Two of these upright side members form a welded rocking beam that carries a cart's rear castors; 80 are needed a year. Heights are from the floor, and widths from the centreline. The pivot's axis is at 245 mm: a 210 mm flange with a 133 mm root and eight M16 on a 170 mm circle. Castor seats, 400 wide, centre on 640 and top out at 514. Springs stand at 330 on shelves whose undersides are at 349. Stop blocks, with undersides at 496, lie from 880 to 1,021 and must be met at 1° of tilt. A wrench extension needs a 50 mm passage at 899, 422 high. The deck's underside is at 534, and 60 mm must stay clear below. Each castor lifts with 62.5 kN, and the pivot takes 125 kN.

The member is a beam loaded at 640 mm to each side, so its moment peaks at the pivot: 62.5 × 0.64 = 40 kN m. It is plasma cut from 31.75 mm S355, which welds well and is thick enough for the pivot's M16 threads.

The underside lies at 88 mm and dips to 82 at full tilt. A hump to 410 mm over the pivot makes up for the 135.6 mm hole. The stress there is about 80 MPa. Beside the hump the top drops to 349 mm to take the spring shelves. The section is still 261 mm deep there, for 24 kN m at most, or 68 MPa.

Outboard, the top rises to 514 mm along the castor seats. Past them it steps down to ears at 479.5 mm, whose corners at 950 mm meet the stops at 1°. Two 50 mm holes pass the wrench extension. The inner corners of the outline are rounded, to keep notches out of a beam that rocks.

CAD program (FreeCAD, mm):

```python
"""Rocker cheek, laid flat: x runs from the centreline to the cart's left, y up from the floor."""

import math
import FreeCAD as App
import Part
from FreeCAD import Vector

HEIGHT = 550
DECK_T = 15.88
UNDER = HEIGHT - DECK_T
SWIVEL_Y = 640
FLANGE_PCD = 170
FLANGE_BOLTS = 8
ROCK = 1.0
PIVOT_Z = 245
PAD_HOLE = 135.6
CHEEK_T = 31.75
CHEEK_HALF = 950
CHEEK_Z = 88
CHEEK_HUMP = 410
SPRING_RIB_T = 38.1
DISCS = 12
DISC_FITTED = 7.35
DISC_WASHER = 8
PACK_H = DISCS * DISC_FITTED + 2 * DISC_WASHER
SHIMS, SHIM_T = 3, 1.52  # over each pack as drawn; none to six, and leaves of 0.3, as the gap is found
SPRING_RIB_Z = UNDER - SPRING_RIB_T
SPRING_TOP = SPRING_RIB_Z - SHIMS * SHIM_T
SHELF_T = 38.1
ROCKER_WAIST = SPRING_TOP - PACK_H - SHELF_T
STOP_T = 38.1
RING_H = 76
WORM_Z = 32
WORM_HALF = 204
RING_Z, RING_RECESS = 390, 2.8
HAND_BOX = 110
HAND_HOLE = 50
HAND_Y, HAND_Z = SWIVEL_Y + WORM_HALF + HAND_BOX / 2, RING_Z + WORM_Z
SWIVEL_SEAT = (730, 400)
SWIVEL_SEAT_T = 50.8
ROCKER_TOP = RING_Z + RING_H - RING_RECESS + SWIVEL_SEAT_T
SIDES = (1, -1)  # left, then right


def ring_of(pcd, count, start=0):
    return [(pcd / 2 * math.cos(a), pcd / 2 * math.sin(a)) for a in (math.radians(start + 360 * k / count) for k in range(count))]


FLANGE_HOLES = ring_of(FLANGE_PCD, FLANGE_BOLTS, 180 / FLANGE_BOLTS)
PAD_HOLES = [(y, PIVOT_Z + z) for y, z in FLANGE_HOLES]
HAND_HOLES = [(s * HAND_Y, HAND_Z) for s in SIDES]


def holes(points, d):
    """Cutters for through holes along z."""
    return [Part.makeCylinder(d / 2, CHEEK_T + 2, Vector(x, y, -CHEEK_T / 2 - 1)) for x, y in points]


def outline(corners):
    """A face through corners (u, v); a third number chamfers that corner, or rounds it if it is negative."""
    points = [Vector(c[0], c[1], 0) for c in corners]
    pieces = []  # start, end and edge of each corner
    for i, corner in enumerate(corners):
        p = points[i]
        if len(corner) == 2:
            pieces.append((p, p, None))
            continue
        size = corner[2]
        back = (points[i - 1] - p).normalize()
        ahead = (points[(i + 1) % len(points)] - p).normalize()
        if size > 0:
            start, end = p + back * size, p + ahead * size
            edge = Part.LineSegment(start, end).toShape()
        else:
            radius = -size
            angle = back.getAngle(ahead) / 2
            reach = radius / math.tan(angle)
            start, end = p + back * reach, p + ahead * reach
            middle = p + (back + ahead).normalize() * (radius / math.sin(angle) - radius)
            edge = Part.Arc(start, middle, end).toShape()
        pieces.append((start, end, edge))

    edges = []
    for i, (start, end, edge) in enumerate(pieces):
        edges.append(Part.LineSegment(pieces[i - 1][1], start).toShape())
        if edge is not None:
            edges.append(edge)
    return Part.Face(Part.Wire(edges))


def stop_height(reach, gap, angle):
    """Of a corner over its pivot, so that it closes the gap at that angle."""
    return (gap - reach * math.sin(math.radians(angle))) / math.cos(math.radians(angle))


CHEEK_EAR = PIVOT_Z + stop_height(CHEEK_HALF, UNDER - STOP_T - PIVOT_Z, ROCK)

inner, outer = [SWIVEL_Y + s * (SWIVEL_SEAT[1] / 2 + 10) for s in (-1, 1)]
half = [(350, CHEEK_Z, -100), (CHEEK_HALF, CHEEK_EAR - 115, -20), (CHEEK_HALF, CHEEK_EAR), (outer + 15, CHEEK_EAR, -10), (outer, ROCKER_TOP),
        (inner, ROCKER_TOP), (inner - 15, ROCKER_WAIST, -20), (250, ROCKER_WAIST, -40), (130, CHEEK_HUMP, -60)]
profile = outline(half + [(-y, *rest) for y, *rest in reversed(half)])
cheek = profile.translated(Vector(0, 0, -CHEEK_T / 2)).extrude(Vector(0, 0, CHEEK_T))
cheek = cheek.cut(holes([(0, PIVOT_Z)], PAD_HOLE) + holes(HAND_HOLES, HAND_HOLE) + holes(PAD_HOLES, 16))

result = cheek
Part.show(result)
```
